A small electric actuator pushes a vehicle's axle carriage sideways, and two of these lugs form the fork that anchors its fixed end to the chassis. The anchor pin is 12 mm in diameter and runs fore and aft, 20 mm above the top edge of a 10 mm thick steel side plate and 9 mm outboard of that plate's outer face. The actuator's eye is 28 mm wide and sits between the lugs, which stand 29 mm apart; its gear case begins 22 mm inboard of the pin, and a sheet cover stands 15 mm outboard. The actuator pushes and pulls across the vehicle with 2,500 N, 3,000 N at its cut-off, shared by both lugs. Floor dust and splashes reach the area. We need 300 a year.

The pin sits above and outside the plate, so the lug has to reach over the edge. I cut it from 8 mm S355 by laser, with a step that rests on the plate's 10 mm top edge and runs 14 mm down its outer face. The step locates the lug for welding and gives two seams at right angles.

At the cut-off one lug takes 1,500 N, 20 mm above the edge. The section there is 28 mm wide: 30,000 N mm / (8 x 28² / 6) = 29 MPa. Pressure in the pin hole is 1,500 / (12 x 8) = 16 MPa.

The outline ends 19 mm inboard of the pin, flush with the plate's inner face and 3 mm short of the gear case. Outboard it ends at 13 mm, 2 mm inside the cover. The hole is 12.3 mm and is reamed after welding, so that both lugs line up. The finish is powder coat, with the hole masked.

CAD program (OpenSCAD, mm):

```openscad
// Shift lug.

$fn = 96;

EYE_HOLE = 12.2;
SIDE_Y = 130;
SIDE_T = 10;
SIDE_NOSE = 170;  // lower ahead of the axle, for the shift actuator
PLATE = 8;
SHIFT_Z = 190;
SHIFT_FIXED_Y = 139;
SHIFT_EAR_R = 13;

function unit(v) = v / norm(v);

// Points of the arc that rounds an outer corner [x, y, radius]; corners run counterclockwise.
function corner(before, here, after) =
    let (point = [here[0], here[1]])
    len(here) < 3 ? [point] :
    let (
        back = unit([before[0], before[1]] - point),
        on = unit([after[0], after[1]] - point),
        half = acos(back * on) / 2,
        inward = unit(back + on),
        centre = point + inward * here[2] / sin(half),
        middle = atan2(-inward[1], -inward[0]),
        steps = ceil($fn / 4)
    )
    [for (i = [0 : steps])
        let (a = middle + (90 - half) * (2 * i / steps - 1))
        centre + here[2] * [cos(a), sin(a)]];

// A face through corners [x, y] or [x, y, radius].
module outline(corners) {
    n = len(corners);
    polygon([for (k = [0 : n - 1])
        each corner(corners[(k + n - 1) % n], corners[k], corners[(k + 1) % n])]);
}

// One side of a fork for the shift actuator, about its pin; x runs outward.
module shift_ear(root) {
    linear_extrude(PLATE)
        difference() {
            outline(concat(root, [
                [SHIFT_EAR_R, -SHIFT_EAR_R, 10],
                [SHIFT_EAR_R, SHIFT_EAR_R, 10],
                [root[0][0], SHIFT_EAR_R, 6]
            ]));
            circle(d = EYE_HOLE + 0.1);
        }
}

face = SIDE_Y - SHIFT_FIXED_Y;
top = SIDE_NOSE - SHIFT_Z;

shift_ear([[face - SIDE_T, top], [face, top], [face, top - 14], [face + 10, top - 14]]);  // on the side plate's edge and down its face
```
